In a breaker terminal an M6 screw turns on the spot, its tip against a copper tongue. The part wanted here rides on the screw's thread and pulls the conductor against the back of the tongue.

Datum: the screw's axis and the tongue's front face.

- Tongue: 2 mm thick, 7.6 mm wide, passing through vertically.
- Conductors: 1.5 to 50 mm², the largest about 9 mm across, entering parallel to the tongue. The clamp must close completely.
- Screw: M6 x 1, tightened to 4 Nm. That gives 4 / (0.2 × 0.006) = 3.3 kN of pull.
- Case faces 13.4 mm apart guide the part at its sides and keep it from turning with the screw.
- Room over the whole travel: 13.5 mm behind the datum face, 13.7 mm ahead of it, and 8.8 mm high.
- Indoor air, no maintenance.
- Quantity: 360,000 a year.

A closed steel ring round tongue and conductor turns the screw's thrust into clamping force. I fold it from 1.8 mm DC01 strip, soft enough for inside radii of 1 mm, and case harden it after tapping.

The opening is 9.6 mm wide, and 9.6 mm deep behind the tongue, so a 9 mm conductor goes in. With two side walls the cage is 13.2 mm wide and slides between these faces with 0.2 mm of play. Thicker strip would cost opening.

One layer would give the M6 thread only 1.8 turns for 3.3 kN. So the strip's ends overlap at the front and are tapped together, for 3.6 mm of thread. The screw passes through both laps and keeps the ring from spreading, without a weld.

The cage is 8.6 mm high, which leaves 0.2 mm in its pocket. Zinc flake protects the steel. Electroplated zinc would bring hydrogen into the hardened surface, and the tightened cage could crack days later and let the conductor go loose. The thread, and the back wall's bending under a round conductor, need a test at 4 Nm.

The part in FreeCAD (millimetres):

```python
"""Cage."""

import math
import FreeCAD as App
import Part
from FreeCAD import Vector

THREAD = 6
TONGUE_T = 2
CAGE_T = 1.8
CAGE_R = 1
CAGE_L = 8.6
OPENING = 9.6
CAGE_HALF = (OPENING + CAGE_T) / 2
CAGE_BACK = TONGUE_T + OPENING + CAGE_T / 2
CAGE_LAP = -1.5 * CAGE_T - 0.03
CAGE = [(4, -CAGE_T / 2), (-CAGE_HALF, -CAGE_T / 2), (-CAGE_HALF, CAGE_BACK), (CAGE_HALF, CAGE_BACK),
        (CAGE_HALF, CAGE_LAP), (-CAGE_HALF, CAGE_LAP)]


def rounded(points, radius):
    """The edges of a square-cornered polyline, its corners rounded."""
    edges = []
    start = points[0]
    for before, corner, after in zip(points, points[1:], points[2:]):
        back = (before - corner).normalize()
        ahead = (after - corner).normalize()
        first = corner + back * radius
        middle = corner + (back + ahead) * (radius * (1 - math.sqrt(0.5)))
        last = corner + ahead * radius
        edges.append(Part.LineSegment(start, first).toShape())
        edges.append(Part.Arc(first, middle, last).toShape())
        start = last
    edges.append(Part.LineSegment(start, points[-1]).toShape())
    return edges


def strip(path, thickness, radius):
    """The edge view of a bent strip; every bend is a right angle to the right."""
    points = [Vector(x, y, 0) for x, y in path]
    ways = [(q - p).normalize() for p, q in zip(points, points[1:])]
    normals = [Vector(-way.y, way.x, 0) for way in ways]
    shifts = [normals[0]] + [m + n for m, n in zip(normals, normals[1:])] + [normals[-1]]
    inner = [p - s * (thickness / 2) for p, s in zip(points, shifts)]
    outer = [p + s * (thickness / 2) for p, s in zip(points, shifts)]
    edges = rounded(inner, radius)
    edges.append(Part.LineSegment(inner[-1], outer[-1]).toShape())
    edges += rounded(outer[::-1], radius + thickness)
    edges.append(Part.LineSegment(outer[0], inner[0]).toShape())
    return Part.Face(Part.Wire(edges))


profile = strip(CAGE, CAGE_T, CAGE_R)
profile.translate(Vector(0, 0, -CAGE_L / 2))
cage = profile.extrude(Vector(0, 0, CAGE_L))
cage = cage.cut(Part.makeCylinder(THREAD / 2, 5, Vector(0, 1, 0), Vector(0, -1, 0)))

result = cage
Part.show(result)
```
